Design the pin for a hood hinge on a sweeper bucket. It passes through two fixed lugs of 10 mm plate, 88 mm apart, and an 80 mm sleeve that swings between them. Lugs and sleeve are all bored 30 mm.

At one end a 6 mm flag plate is welded to the pin. It lies flat on the outside of the lug and is bolted to it, so the pin can neither turn nor walk out. Beyond the other lug there is 50 mm of free space.

The worst load is 12 kN across the pin, from the sleeve, when a crane lifts the machine. The pin must go in by hand after the hood has been lined up by eye, and come out again after years of wet and salt. There are two hinges to a machine: 300 pins a year.

Fitting by hand into three bores that are never quite in line calls for clearance, so the pin is 29.5 mm in the 30 mm bores. S355 bar is strong enough and can be welded to the flag. With the lugs' centres 98 mm apart and the load spread along the sleeve, the moment is 6,000 N × 29 mm = 174 N m, or 69 MPa.

The length is 140 mm. Lugs and gap take 108 mm and the flag 6 mm. The pin stands 4 mm out of the flag, which gives the weld a corner to sit in, and the other 22 mm pass beyond the far lug.

It is turned on a centre, whose small hole stays in one end, and both ends have 2 mm chamfers to find the bores. Zinc plating follows once the flag is welded on, so the weld is covered too.

The part in CadQuery (millimetres):

```python
"""Pivot pin."""

from math import radians, tan
import cadquery as cq

PIN_D = 29.5
PIN_L = 140
PIN_CHAMFER = 2
CENTRE_HOLE = 2.5

centre = (
    cq.Workplane("XZ")
    .moveTo(0, PIN_L - CENTRE_HOLE)
    .lineTo(CENTRE_HOLE * tan(radians(30)), PIN_L)
    .lineTo(0, PIN_L)
    .close()
    .revolve(360, (0, 0, 0), (0, 1, 0))
)

pin = (
    cq.Workplane("XY")
    .circle(PIN_D / 2)
    .extrude(PIN_L)
    .edges("%CIRCLE")
    .chamfer(PIN_CHAMFER)
    .cut(centre)
)

result = pin
```
